We need the left wall of the column that carries a glazing robot's boom. Datum: x rearward from the rear axle, z up from the ground.

- Boom pivot at x = -140, z = 1,095, in a welded boss of 70 mm diameter.
- The lift cylinders push the boom up ahead of the pivot, so this wall is pulled upward: about 21 kN with the rated pane, up to 56 kN if they stall. With the boom level, the pull leans 6° to the rear.
- Foot on the chassis floor, z = 100. Behind it a wheel arch rises with its upper face at x = -280 and z = 419, radius 141 mm between.
- Front sheet of the column from (-374, 430) by way of (-228, 879) to (-197, 1,035); back sheet from (-221, 440) by way of (-85, 910) to (-93, 1,035).
- The deck's 6 mm top sheet, z = 559 to 565, is welded along the wall's outer face.
- A control panel hangs outside on two M6 screws at (-235, 753) and (-219, 815). Its wires need a 26 mm grommet hole between them.
- 120 a year.

An upward pull of 56 kN has to travel from the boss to the floor, so the wall is one unbroken plate: 8 mm S355, laser-cut. Just below the boss it is about 100 mm wide, and 56,000 / (100 × 8) gives 70 MPa of plain pull. It is wider everywhere below.

Lower down the pull also bends the wall, because it passes behind the wall's middle: by 89 mm at the floor and 109 mm at z = 300, where the wall is 112 mm wide. The deck props the wall 462 mm above the floor, with 56 kN × 89 / 462 = 10.8 kN if the foot is taken as a hinge. At z = 300 that leaves 56 × 0.109 - 10.8 × 0.262 = 3.3 kNm, or about 200 MPa, and the pull adds 63. These 260 MPa stay under the steel's yield of 355 MPa, but only with the seam to the deck in place.

The front and rear edges follow the column's two sheets, which are welded along them. The foot has 110 mm on the floor, and its rear edge then runs along the arch's curve. That second seam passes part of the pull into the arch instead of leaving it all to the floor.

The top is rounded at 45 mm about the pivot, round a 70.4 mm hole for the boss. The two panel holes are tapped M6 directly in the 8 mm plate, which saves nuts inside a closed column. The wire hole sits between them, hidden by the panel.

CAD program (build123d, mm):

```python
"""Column side left, drawn flat: x is the brief's x and y its z.
The inner face is z = 0, and the thickness runs outward from it."""

import math
from build123d import *

SLIP = 0.4
PIVOT_BOSS_D = 70
FLOOR_Z = 92
FLOOR_T = 8
ARCH_X = -274
ARCH_R = 135
DECK_UNDER = 413
DECK_T = 6
FLOOR_TOP = FLOOR_Z + FLOOR_T
WAY_D = 26
PIVOT = (-140, 1095)
COLUMN_T = 8
COLUMN_FRONT, COLUMN_BACK = [(-374, 430), (-228, 879), (-197, 1035)], [(-221, 440), (-85, 910), (-93, 1035)]
PANEL_AT = (-232, 785)
PANEL_LEAN = 15
PANEL_FEET = [(5, -32), (5, 32)]
PANEL_WAY = (5, 0)


def belt(circles):
    """The outline drawn tight round circles (x, y, r), anticlockwise; r < 0 is a hollow, r = 0 a corner."""
    runs = []
    for (x, y, r), (u, v, s) in zip(circles, [*circles[1:], circles[0]]):
        turn = math.atan2(v - y, u - x) - math.acos((r - s) / math.hypot(u - x, v - y))
        out = Vector(math.cos(turn), math.sin(turn))
        runs.append((Vector(x, y) + out * r, Vector(u, v) + out * s))
    edges = []
    for (a, b), (c, _) in zip(runs, [*runs[1:], runs[0]]):
        edges += [Edge.make_line(a, b)] + ([Edge.make_tangent_arc(b, b - a, c)] if (c - b).length > 1e-6 else [])
    return Face(Wire(edges))


def polar(r, degrees, about=(0, 0)):
    return about[0] + r * math.cos(math.radians(degrees)), about[1] + r * math.sin(math.radians(degrees))


def plate(shape, t, holes=(), windows=()):
    """A flat piece on z = 0, with holes (x, y, d) and windows."""
    with BuildPart() as piece:
        with BuildSketch():
            add(shape)
            for x, y, d in holes:
                with Locations((x, y)):
                    Circle(d / 2, mode=Mode.SUBTRACT)
            for window in windows:
                add(window, mode=Mode.SUBTRACT)
        extrude(amount=t)
    return piece.part


def column_side(holes=()):
    """Its rear edge follows the arch, which takes up part of the column's pull."""
    arch = (ARCH_X + ARCH_R, DECK_UNDER - ARCH_R, -ARCH_R - DECK_T)
    shape = belt([(-390, FLOOR_TOP, 0), (ARCH_X - DECK_T, FLOOR_TOP, 0), arch, (*COLUMN_BACK[0], 0),
                  (*COLUMN_BACK[1], 0), (*PIVOT, 45), (*COLUMN_FRONT[1], 0), (-390, 381, 0)])
    return plate(shape, COLUMN_T, [(*PIVOT, PIVOT_BOSS_D + SLIP), *holes])


turn = lambda x, z: polar(math.hypot(x, z), math.degrees(math.atan2(z, x)) - PANEL_LEAN, PANEL_AT)

result = column_side([*((*turn(x, z), 6) for x, z in PANEL_FEET), (*turn(*PANEL_WAY), WAY_D)])
```
